Users screw spare instruments to the lid of a survey boat, on four M5 points. Each point is a threaded insert built into the lid, which is a sandwich. Depths are measured down from the lid's outer face.

- An outer plastic shell has a 13 mm hole here; elastic sealant fills whatever gap remains.
- An aluminium plate lies from 5.2 to 7.2 mm, with a 9.2 mm hole.
- Below it is an empty space, closed by an aluminium skin at 19.2 mm. Plate and skin are bonded to the insert with epoxy.
- The instruments weigh 4 kg in all. Assume that one point may take the full 40 N upwards.
- The instruments must seat on the insert and not on the plastic.
- No water may enter through the thread. Screws go in and out often, in the wet.
- 240 a year.

Frequent use in the wet asks for a steel thread, so the bush is turned from stainless 303. It can't be pulled out, because a 12 mm body is shut in beneath the plate and only a 9 mm neck comes up through it. The shoulder has about 47 mm² against the plate, so 40 N gives under 1 MPa.

The neck is 7.2 mm long and ends flush with the lid, so instruments stand on steel. It leaves a 2 mm ring for sealant in the plastic shell. The body fills the 12 mm between plate and skin and is bonded to both.

The M5 thread is 10 mm deep in a blind hole. Over 5 mm of solid steel stays below the drill's point, so water has no way in.

The part in CadQuery (millimetres):

```python
"""Payload bush. A blind M5 thread, flush with the lid's top; its body is shut in and bonded between plate and skin"""

import math
import cadquery as cq

LID_TOP_Z = 295
LID_WALL = 3.2
LID_PLATE_T = 2
SKIN_T = 1.5
LID_CORE_T = 12
BOND_T = 2
LID_UNDER = LID_TOP_Z - LID_WALL
LID_PLATE_TOP = LID_UNDER - BOND_T
LID_PLATE_Z = LID_PLATE_TOP - LID_PLATE_T
LID_SKIN_Z = LID_PLATE_Z - LID_CORE_T - SKIN_T
BUSH_NECK_D = 9
BUSH_D = 12
BUSH_L = LID_TOP_Z - LID_SKIN_Z - SKIN_T
M5_BLIND = (10, 12.5)
LEAD_IN = 0.8


def tan(degrees):
    return math.tan(math.radians(degrees))


def turned(profile):
    """The solid of revolution through (radius, z) points that start and end off the axis."""
    section = [(0, profile[0][1]), *profile, (0, profile[-1][1])]
    return cq.Workplane("XZ").polyline(section).close().revolve(360, (0, 0, 0), (0, 1, 0))


def tapped(d, core, thread_l, drill_l):
    """A blind tapped hole down from z = 0, with the point of a 118 degree drill."""
    section = [(0, 0), (d / 2, 0), (d / 2, -thread_l), (core / 2, -thread_l), (core / 2, -drill_l), (0, -drill_l - core / 2 / tan(59))]
    return cq.Workplane("XZ").polyline(section).close().revolve(360, (0, 0, 0), (0, 1, 0))


neck_l = LID_TOP_Z - LID_PLATE_Z
bush = turned([(BUSH_NECK_D / 2 - LEAD_IN / 2, 0), (BUSH_NECK_D / 2, -LEAD_IN / 2), (BUSH_NECK_D / 2, -neck_l), (BUSH_D / 2, -neck_l), (BUSH_D / 2, -BUSH_L)])

result = bush.cut(tapped(5, 4.2, *M5_BLIND))
```
